- Main beam of a level swinging arm, between two upright hubs.
- Datum: x from the first hub's axis, along the beam's middle line.
- First hub: 168 mm round, at x = 0. Second: 130 mm round, at x = 1,290.
- A brace supports the underside up to x = 955.
- Load at the second hub: 2.2 kN down, with 1.8 kN m that either bends or twists the beam, as the outer arm swings.
- A 7 mm mains cable runs inside. It enters from above at x = 190 and leaves below at x = 1,060, through M16 × 1.5 glands.
- Twist should stay under 5 mm per metre.
- Number: 150 a year, indoors.

Twist rules out open sections; a closed box handles both cases and hides the cable. I use cold-formed S355 section, 120 mm high, 100 mm wide, 5 mm wall, sawn to length.

Past the brace, bending is 1.8 + 2.2 × 0.335 = 2.5 kN m. On 70,000 mm³ that gives 36 MPa, and about the same at the lower gland hole, where the section is weaker but the moment smaller. Twisting gives 1.8 kN m / (2 × 10,925 mm² × 5 mm) = 16 MPa and about 4.6 mm per metre over the length.

Both ends are coped to the hubs, so the weld follows the round wall. The piece is 1,172 mm long overall.

The glands screw straight into the 5 mm wall, which gives three full threads of 1.5 mm pitch, so no nuts are needed inside.

The model, in CadQuery:

```python
"""Inner tube."""

import math
import cadquery as cq

INNER_L = 1290
SLEW_HUB_D = 168
ELBOW_D = 130
INNER_W = 100
INNER_H = 120
INNER_WALL = 5
INNER_GLAND_IN, INNER_GLAND_OUT = 190, 1060
GLAND_D = 16


def box_section(w, h, wall, start, end):
    """Cold-formed hollow section, with corners of two walls' radius."""
    plane = cq.Workplane("YZ", origin=(start, 0, 0))
    outer = plane.rect(w, h).extrude(end - start).edges("|X").fillet(2 * wall)
    inner = plane.rect(w - 2 * wall, h - 2 * wall).extrude(end - start).edges("|X").fillet(wall)
    return outer.cut(inner)


def cope_start(hub, w, wall):
    """Where a tube's side walls meet the round hub that it is coped to."""
    return math.sqrt((hub / 2) ** 2 - (w / 2 - wall) ** 2)


INNER_FROM, INNER_TO = cope_start(SLEW_HUB_D, INNER_W, INNER_WALL), INNER_L - cope_start(ELBOW_D, INNER_W, INNER_WALL)

slew_hub = cq.Workplane("XY").circle(SLEW_HUB_D / 2 + 0.1).extrude(INNER_H, both=True)
elbow = cq.Workplane("XY", origin=(INNER_L, 0, 0)).circle(ELBOW_D / 2 + 0.1).extrude(INNER_H, both=True)
gland_in = cq.Workplane("XY", origin=(INNER_GLAND_IN, 0, INNER_H / 2 - 2 * INNER_WALL)).circle(GLAND_D / 2).extrude(3 * INNER_WALL)
gland_out = cq.Workplane("XY", origin=(INNER_GLAND_OUT, 0, -INNER_H / 2 - INNER_WALL)).circle(GLAND_D / 2).extrude(3 * INNER_WALL)

result = (
    box_section(INNER_W, INNER_H, INNER_WALL, INNER_FROM, INNER_TO)
    .cut(slew_hub)
    .cut(elbow)
    .cut(gland_in)
    .cut(gland_out)
)
```
